- Job: in a microplate reader, spread the force of two set screws over the back of a toothed belt, so that the belt can't slip in its clamp.
- Datum: the clamp's front end and the belt's lower edge.
- Belt: 6 mm wide and 1.4 mm thick. Its teeth lie in nine grooves of the clamp, at 2 mm pitch.
- Clamp: 18 mm long. Its two M3 set screws press toward the belt's back, 4 and 14 mm from the front end and 3 mm up.
- Room: 1.6 mm between the belt's back and the slot's wall. The slot's roof is level with the belt's upper edge, and the slot is open below and at both ends.
- Fitting: it goes in from the front end, with the belt already in place.
- Load: the belt pulls with up to 39 N, in both directions.
- Quantity: 600 a year.

Two bare screw tips would dent the rubber and hold only the teeth next to them. A stiff strip between screws and belt presses all nine teeth into their grooves, so each carries about 39 / 9 = 4.3 N.

The strip is 18 x 6 mm, the full length of the clamp and the full width of the belt. At 1.5 mm thick it leaves 0.1 mm of the 1.6 mm gap, enough to slide it in from the end. A 2 mm sheet wouldn't go in.

Steel takes the screw tips without being dug into and stays stiff over the 10 mm between them. Stainless 304 needs no plating on its cut edges. The outline is laser-cut from sheet, with no bends or holes, and tumbled, so that no burr cuts the belt. The corners have a 0.5 mm radius. The screws and the slot hold the strip, so it needs no fixing of its own.

CAD program (CadQuery, mm):

```python
"""Belt shoe, drawn at its place in the reader: the clamp's front end is at y = 74, the belt's lower edge at z = 113.5, and z points up."""

import cadquery as cq

SHEET = 1.5
DECK = 109.5
BELT_X = 24
BELT_Z = DECK + 7
BELT_T = 1.4
PULLEY_R = 5.7
CLAMP_Y = (74, 92)
SHOE_X = BELT_X - PULLEY_R - BELT_T - SHEET

result = (
    cq.Workplane("YZ", origin=(SHOE_X, sum(CLAMP_Y) / 2, BELT_Z))
    .rect(CLAMP_Y[1] - CLAMP_Y[0], 6)
    .extrude(SHEET)
    .edges("|X")
    .fillet(0.5)
)
```
